The small gear of a casting reel drives the spool, and slides outward to free it. Heights are along the spool axis from the spool's middle, in mm.

- Mates with a 72-tooth gear: normal module 0.5, 24° left-hand helix, profile shift −0.4, centres 22.44, face 26.2 to 31.7.
- Drives a 1.5 × 8 cross pin at height 15.5. Must slide outward and clear it when the fork moves 2.2.
- The spool shaft runs through without touching: 4.5 thick up to 17.1, then 3.
- Runs in a ball bearing, bore 8, inner ring 9.2 outside, from 16.8 to 20.3, and in a plain bush, bore 4.53, from 34.8 to 40.2.
- A fork with a slot 4.8 wide shifts it, working between 20.9 and 26.1.
- Torque 0.72 N·m, thrust 118 N toward the spool; greased.
- 200,000 a year.

The centre distance and the gear's 72 teeth leave room for ten teeth here. So few would be undercut at 24° helix, so the profile is shifted by +0.4, matching the gear's −0.4. The right-hand helix pulls the pinion onto its pin under load.

It is turned from free-cutting brass C360, with both journals in one chucking so that they run true, then hobbed and slotted. The 7.97 mm head slides in the ball bearing. An 8.8 mm flange passes the 118 N thrust to the inner ring.

The slot is 2 mm wide for the 1.5 mm pin and lets go after 1.5 mm of travel, so the fork's 2.2 mm, less 0.15 mm of play, leaves 0.55 mm clear. The bore is 3.2 mm, with a 4.8 mm socket for the thicker part of the shaft.

Between flange and teeth, a 4.5 mm neck takes the fork. With the bore through it, 0.72 N·m gives 54 MPa in shear. The outer journal is also 4.5 mm and ends at 38, so it stays in the bush when lifted.

CAD program (CadQuery, mm):

```python
"""Pinion."""

from math import acos, atan, cos, degrees, pi, radians, sin, tan
import cadquery as cq


def polar(radius, angle):
    return radius * cos(radians(angle)), radius * sin(radians(angle))


MODULE, HELIX, PINION_TEETH, SHIFT, BACKLASH = 0.5, 24, 10, 0.4, 0.05  # the right-handed pinion pulls itself onto its pin
PINION_LEAD = pi * MODULE * PINION_TEETH / sin(radians(HELIX))
SIDE = 20.3
SHAFT_D = 4.5
PIN_D = 1.5
PIN_AT = 15.5
BEARINGS = {"spool": (3, 5.2, 10, 4), "inner": (5, 6.9, 11, 4), "outer": (10, 11.8, 15, 4),
            "pinion": (8, 9.2, 12, 3.5)}  # bore, inner ring, outside, width
SHOULDER = 23.7
RATCHET_T = 1.52
WASHER_T = 1
MAIN_AT = SHOULDER + RATCHET_T + WASHER_T
PINION_HEAD_D, PINION_NECK_D, PINION_FLANGE_D = BEARINGS["pinion"][0] - 0.03, 4.5, 8.8  # the flange takes the teeth's thrust to the bearing
PINION_Z = (PIN_AT - PIN_D / 2, SIDE + 0.4, MAIN_AT, 31.9, 38)  # face, neck, teeth, journal, end
PINION_BORE = 3.2
PINION_SLOT = (2, 16.7)
PINION_SOCKET = 17.8


def boss(d, z0, z1):
    """Round boss from z0 to z1."""
    return cq.Workplane("XY", origin=(0, 0, z0)).circle(d / 2).extrude(z1 - z0)


def gear_outline(module, teeth, shift=0, backlash=BACKLASH, helix=0):
    """Involute teeth of 20 degrees, one of them on +X."""
    slant = cos(radians(helix))
    pressure, pitch = atan(tan(radians(20)) / slant), module * teeth / 2 / slant
    base, tip, root = pitch * cos(pressure), pitch + module * (1 + shift), pitch - module * (1.25 - shift)

    def half(r):
        angle = acos(min(1, base / r))
        return degrees((pi / 2 + 2 * shift * tan(radians(20)) - backlash / module) / teeth + tan(pressure) - pressure - tan(angle) + angle)

    outline = cq.Workplane("XY").moveTo(*polar(root, -half(root)))
    for middle in (360 * k / teeth for k in range(teeth)):
        up, down = ([polar(r, middle + side * half(r)) for r in (root, (root + tip) / 2, tip)] for side in (-1, 1))
        outline = (
            outline.threePointArc(up[1], up[2])
            .lineTo(*down[2])
            .threePointArc(down[1], down[0])
            .lineTo(*polar(root, middle + 360 / teeth - half(root)))
        )
    return outline.close()


def helical_teeth(teeth, shift, lead, width):
    return gear_outline(MODULE, teeth, shift, helix=HELIX).twistExtrude(width, 360 * width / lead)


face, neck, teeth, journal, end = PINION_Z
pinion = (
    boss(PINION_HEAD_D, face, SIDE)
    .union(boss(PINION_FLANGE_D, SIDE, neck))
    .union(boss(PINION_NECK_D, neck, end))
    .faces("<Z or >Z").edges().chamfer(0.3)
    .union(helical_teeth(PINION_TEETH, SHIFT, PINION_LEAD, journal - teeth).translate((0, 0, teeth)))
    .cut(boss(PINION_BORE, face, end))
    .cut(boss(SHAFT_D + 0.3, face, PINION_SOCKET))
    .cut(cq.Workplane("XY", origin=(0, 0, face)).box(PINION_HEAD_D + 1, PINION_SLOT[0], 2 * (PINION_SLOT[1] - face)))
)

result = pinion
```
